The front half of a gimbal's camera ball covers three sensors and holds their windows. Take the ball's centre as datum, with x across and z up. The ball is 61 mm in radius and divides in the plane through its centre, where four 2.2 mm screws come from the rear half at x = ±38, z = ±40. At each side, 47 mm out, a cheek is fixed by six screws on a 67 mm circle, three of them in this half; its hub needs a 40 mm opening. Windows 1.5 mm thick sit ahead of the lenses, which end 40 mm forward: 36 mm across at x = -20.5 and 32 mm at x = 24. The rangefinder looks out at x = -7, z = -37 and x = 10.5, z = -36, through a window 26 mm forward. Rain and sun reach it, loads are small, and 150 are made yearly.

The shape has recesses in several directions and little load. An injection mould would need many slides for only 150 a year, so I print it in tough resin and paint it against the sun.

The shell is 2 mm thick. A flat face 44 mm forward carries the two round windows. It is 2.8 mm thick, so that a 1.7 mm recess for the glass still leaves a 1.1 mm ledge to bond it to. Below it a slanted flat forms the chin, where two joined round wells lead back to the rangefinder's window.

Inside, 8 mm bosses take the four screws from the rear half, and 5.6 mm bosses take three cheek screws at each side. All have 1.9 mm pilot holes for thread-forming screws.

At the top and bottom of the parting plane a tongue reaches 2.5 mm into the rear half. It centres the two shells and makes rain's way in longer.

CAD program (build123d, mm):

```python
"""Ball front."""

import math
from build123d import *

BALL_R, BALL_WALL, BALL_SIDE, BALL_FACE, BALL_CHIN, CHIN_ANGLE = 61, 2, 47, 44, 50.5, 31.5
BALL_REAR_WALL = 1.5
BALL_BOSS = (5.6, 6)
CHEEK_CUP_D = (36, 40)
CHEEK_SCREW_R = 33.5
BALL_SCREWS = [(x, z) for x in (-38, 38) for z in (-40, 40)]
DAY_WINDOW, THERMAL_WINDOW, GLASS_T = (-20.5, 36), (24, 32), 1.5  # x and diameter
RANGE_EYES, RANGE_Y = [(-7, -37, 25), (10.5, -36, 22)], -26  # x, z and diameter
TAPPING_PILOT = 1.9
TOP = (Align.CENTER, Align.CENTER, Align.MAX)


def polar(r, angle):
    return r * math.cos(math.radians(angle)), r * math.sin(math.radians(angle))


def circle_of(d, count=4, start=45):
    return [polar(d / 2, start + k * 360 / count) for k in range(count)]


def facing(point, way, x=None):
    """A place whose z points that way."""
    return Location(Plane(Vector(*point), x_dir=x, z_dir=Vector(*way)))


def outline(points, plane=Plane.XY):
    """A closed sketch through points; a third number rounds that corner."""
    with BuildSketch(plane) as sketch:
        Polygon(*[p[:2] for p in points], align=None)
        for p in points:
            if len(p) > 2:
                fillet(sketch.vertices().sort_by_distance(p[:2])[0], p[2])
    return sketch.sketch


def bore(places, d, depth, sunk=0):
    """Holes that run down from each place, countersunk if need be."""
    with Locations(*places):
        Cylinder(d / 2, depth, align=TOP, mode=Mode.SUBTRACT)
        if sunk:
            Cone(d / 2, sunk / 2, (sunk - d) / 2, align=TOP, mode=Mode.SUBTRACT)


CHEEK_SCREWS = circle_of(2 * CHEEK_SCREW_R, 6, 30)
FRONT_BOSSES, REAR_BOSSES = ([facing((s * BALL_SIDE, y, z), (s, 0, 0)) for s in (-1, 1) for z, y in CHEEK_SCREWS if y * half > 0] for half in (-1, 1))


def ball_body(inset):
    chin = Vector(0, *polar(1, 180 + CHIN_ANGLE))
    with BuildPart() as ball:
        Sphere(BALL_R - inset, rotation=(0, 90, 0))
        Box(2 * (BALL_SIDE - inset), 2 * BALL_R + 2, 2 * BALL_R + 2, mode=Mode.INTERSECT)
        split(bisect_by=Plane.XZ.offset(BALL_FACE - 1.4 * inset), keep=Keep.BOTTOM)
        split(bisect_by=Plane(chin * (BALL_CHIN - inset), z_dir=chin), keep=Keep.BOTTOM)
    return ball.part


def range_eyes(more, plane):
    with BuildSketch(plane) as eyes:
        for x, z, d in RANGE_EYES:
            with Locations((x, z)):
                Circle(d / 2 + more)
    return eyes.sketch


skin, room, within = ball_body(0), ball_body(BALL_WALL), ball_body(BALL_WALL / 2)
lip = BALL_R - BALL_REAR_WALL
with BuildPart() as inside:
    with Locations(*FRONT_BOSSES):
        Cylinder(BALL_BOSS[0] / 2, BALL_BOSS[1] + 1, align=TOP)
    with Locations(*[(x, 0, z) for x, z in BALL_SCREWS]):
        Cylinder(4, BALL_R, rotation=(90, 0, 0))
    extrude(range_eyes(1.5, Plane.XZ.offset(-RANGE_Y - BALL_WALL)), BALL_R)
    add(within, mode=Mode.INTERSECT)
with BuildPart() as tongue:  # centres the rear half
    revolve(outline([(lip - 1.7, -3), (lip + 0.5, -3), (lip + 0.5, 0), (lip - 0.25, 0), (lip - 0.4, 2.5), (lip - 1.7, 2.5)]), Axis.Y)
    Box(2 * BALL_SCREWS[-1][0] - 12, 10, 2 * BALL_R, mode=Mode.INTERSECT)
with BuildPart() as front:
    add(skin)
    add(room, mode=Mode.SUBTRACT)
    add(inside.part)
    Cylinder(CHEEK_CUP_D[1] / 2 + 0.2, 2 * BALL_R, rotation=(0, 90, 0), mode=Mode.SUBTRACT)
    bore(FRONT_BOSSES, TAPPING_PILOT, BALL_BOSS[1] + 1.5)
    split(bisect_by=Plane.XZ, keep=Keep.TOP)
    add(tongue.part)
    for x, d in (DAY_WINDOW, THERMAL_WINDOW):
        bore([facing((x, -BALL_FACE, 0), (0, -1, 0))], d + 0.3, GLASS_T + 0.2, d + 1.7)
        bore([facing((x, -BALL_FACE, 0), (0, -1, 0))], d - 3, 4)
    extrude(range_eyes(0, Plane.XZ.offset(-RANGE_Y)), BALL_R, mode=Mode.SUBTRACT)
    extrude(range_eyes(-2, Plane.XZ.offset(-RANGE_Y - 4)), 5, mode=Mode.SUBTRACT)
    bore([facing((x, 0, z), (0, 1, 0)) for x, z in BALL_SCREWS], TAPPING_PILOT, 8)

result = front.part
```
